This part joins a robot's forearm reducer to its wrist and turns with both. Lengths are in mm forward from the reducer's output face.

- Output: 118 across, twelve M6 on an 88 circle, one 5 mm pin on that circle at 0°. The still case round it, 140 across, ends at −4. Inside it spins the hollow input shaft, 55 across, which ends at +1.
- A cable pipe, 40 across, runs rearward through the middle. Its 68 flange faces rearward onto this part, with four M5 on 55. Just behind the flange the pipe carries an O-ring, which seals in this part's bore. Grease must not pass.
- Wrist body: face at 196, recess 114 across and 5 deep, a 6 mm pin at 0° and eight M6 at ±58, ±76, ±110 and ±155°, all on 162. Its screws come from the front.
- Mastering: at zero, the two 4 mm pins of a gauge enter this part and the elbow housing behind it, both at 0°. The housing's hole lies at −40.
- Load: 1,000 N m of bending, 300 N m of twist.
- Every kilogram here loads the shoulder, so keep it light.
- 1,500 a year.

Weight counts most, so I choose aluminium A356, at about 2.4 kg. A yearly 1,500 pays for a gravity die. All working faces are round and are turned from both ends.

A 16 mm web at the rear takes the reducer's screws and the pipe's flange. Its rim reaches 3 mm over the output to centre the tube, and stays 1 mm off the still case. A recess in the web, 2 mm deep, holds an O-ring against the grease and clears the input shaft by 1 mm. The pipe's own O-ring seals in the web's 40 mm bore.

The bore is 106 mm, so 12 mm washers on the 88 mm screw circle clear the wall by 3 mm. Outside, the tube tapers from 132 to 120 mm. In the thin part 1,000 N m gives about 15 MPa.

The front ends in a collar, 178 mm across and 14 mm thick, which is threaded right through for the wrist's screws. A 4 mm high spigot centres the wrist.

The corner behind the collar has a 6 mm radius. A casting can't bear a sharp one there: the tube pulls with up to 100 N per mm of its wall, 24.5 mm inside the screw circle, and bends the 14 mm collar at up to about 75 MPa, five times the stress in the thin part. The corner between bore and web has a 2 mm radius, which leaves the washers 1 mm.

CAD program (OpenSCAD, mm):

```openscad
// Forearm tube.

$fn = 96;

eps = 0.01;
LEAD_IN = 0.6;
PLAY = 0.04;
M5_PITCH = 0.8;
M5_TAP_DRILL = 4.2;
M6_CLEAR = 6.6;
DRILL_POINT = 140;
GROOVE = 2;

// Hollow strain wave unit, to its catalogue sizes; its output's face is z = 0 of this part
WAVE_OUT_D = 118;
WAVE_OUT_PCD = 88;
WAVE_OUT_COUNT = 12;
WAVE_PILOT = 3;
WAVE_DOWEL = 5;
SMALL_DOWEL = 6;
// these pins bottom in a blind hole, and another over their head traps them
SHANK_DEEP = 6;
HEAD_DEEP = 7;

// Cable pipe with a flange at its foot
PIPE_D = 40;
PIPE_PCD = 55;
PIPE_SCREW = 5;

TUBE_L = 196;
TUBE_WEB = 16;
TUBE_D = [132, 120];
TUBE_BORE = 106;
TUBE_RECESS = 74;  // the recess holds an O-ring
COLLAR_D = 178;
COLLAR_T = 14;
COLLAR_PILOT = 114;
COLLAR_PCD = 162;
COLLAR_SCREW = 6;
COLLAR_BOLTS = [58, 76, 110, 155];  // driven from the front, past the wrist body and its belt case
COLLAR_FILLET = 6;  // behind the collar
WEB_FILLET = 2;     // between bore and web

function arc(centre, r, from, to, steps = 12) =
    [for (i = [0:steps]) let (a = from + (to - from) * i / steps)
        centre + r * [cos(a), sin(a)]];

TUBE_OUTSIDE = concat(
    [[TUBE_D[0] / 2 - 1, -WAVE_PILOT],
     [TUBE_D[0] / 2, 1 - WAVE_PILOT],
     [TUBE_D[0] / 2, 24],
     [TUBE_D[1] / 2, 70]],
    arc([TUBE_D[1] / 2 + COLLAR_FILLET, TUBE_L - COLLAR_T - COLLAR_FILLET], COLLAR_FILLET, 180, 90),
    [[COLLAR_D / 2 - 1, TUBE_L - COLLAR_T],
     [COLLAR_D / 2, TUBE_L - COLLAR_T + 1],
     [COLLAR_D / 2, TUBE_L - 1],
     [COLLAR_D / 2 - 1, TUBE_L],
     [(COLLAR_PILOT - PLAY) / 2, TUBE_L],
     [(COLLAR_PILOT - PLAY) / 2, TUBE_L + 4 - LEAD_IN],
     [COLLAR_PILOT / 2 - LEAD_IN, TUBE_L + 4]]);

TUBE_INSIDE = concat(
    [[TUBE_BORE / 2, TUBE_L + 4]],
    arc([TUBE_BORE / 2 - WEB_FILLET, TUBE_WEB + WEB_FILLET], WEB_FILLET, 0, -90),
    [[PIPE_D / 2 + LEAD_IN, TUBE_WEB],
     [PIPE_D / 2, TUBE_WEB - LEAD_IN],
     [PIPE_D / 2, GROOVE],
     [TUBE_RECESS / 2, GROOVE],
     [TUBE_RECESS / 2, 0],
     [WAVE_OUT_D / 2, 0],
     [WAVE_OUT_D / 2, LEAD_IN - WAVE_PILOT],
     [WAVE_OUT_D / 2 + LEAD_IN, -WAVE_PILOT]]);

// Blind hole down from z = 0; the drill's full diameter reaches to the depth drilled
module blind_hole(d, depth, drill, drilled, stock = 0) {
    top = stock + eps;
    point = drill / 2 / tan(DRILL_POINT / 2);
    rotate_extrude()
        polygon([[0, top], [d / 2, top], [d / 2, -depth], [drill / 2, -depth],
                 [drill / 2, -drilled], [0, -drilled - point]]);
}

module reamed_hole(d, depth, stock = 0) {
    blind_hole(d, depth, d - 0.2, depth + 0.5, stock);
}

module through_hole(d, depth) {
    translate([0, 0, -depth - eps])
        cylinder(d = d, h = depth + 2 * eps);
}

difference() {
    rotate_extrude($fn = 192)
        polygon(concat(TUBE_OUTSIDE, TUBE_INSIDE));

    // J4 output screws
    for (k = [0:WAVE_OUT_COUNT - 1])
        rotate([0, 0, (k + 0.5) * 360 / WAVE_OUT_COUNT])
            translate([WAVE_OUT_PCD / 2, 0, TUBE_WEB])
                through_hole(M6_CLEAR, TUBE_WEB);

    // J4 dowel
    translate([WAVE_OUT_PCD / 2, 0, 0])
        rotate([180, 0, 0])
            reamed_hole(WAVE_DOWEL, SHANK_DEEP);

    // mastering pin
    // Each axis has two, one on each link; a two-pin gauge enters both when the axis stands at zero.
    translate([TUBE_D[0] / 2, 0, TUBE_WEB / 2])
        rotate([0, 90, 0])
            reamed_hole(4, 6, stock = 2);

    // pipe screws
    for (a = [0:90:270])
        rotate([0, 0, a])
            translate([PIPE_PCD / 2, 0, TUBE_WEB])
                blind_hole(PIPE_SCREW, 7.5, M5_TAP_DRILL, 7.5 + 3 * M5_PITCH);

    // collar screws
    for (angle = COLLAR_BOLTS, way = [1, -1])
        rotate([0, 0, way * angle])
            translate([COLLAR_PCD / 2, 0, TUBE_L])
                through_hole(COLLAR_SCREW, COLLAR_T);

    // dowel
    translate([COLLAR_PCD / 2, 0, TUBE_L])
        reamed_hole(SMALL_DOWEL, HEAD_DEEP);
}
```
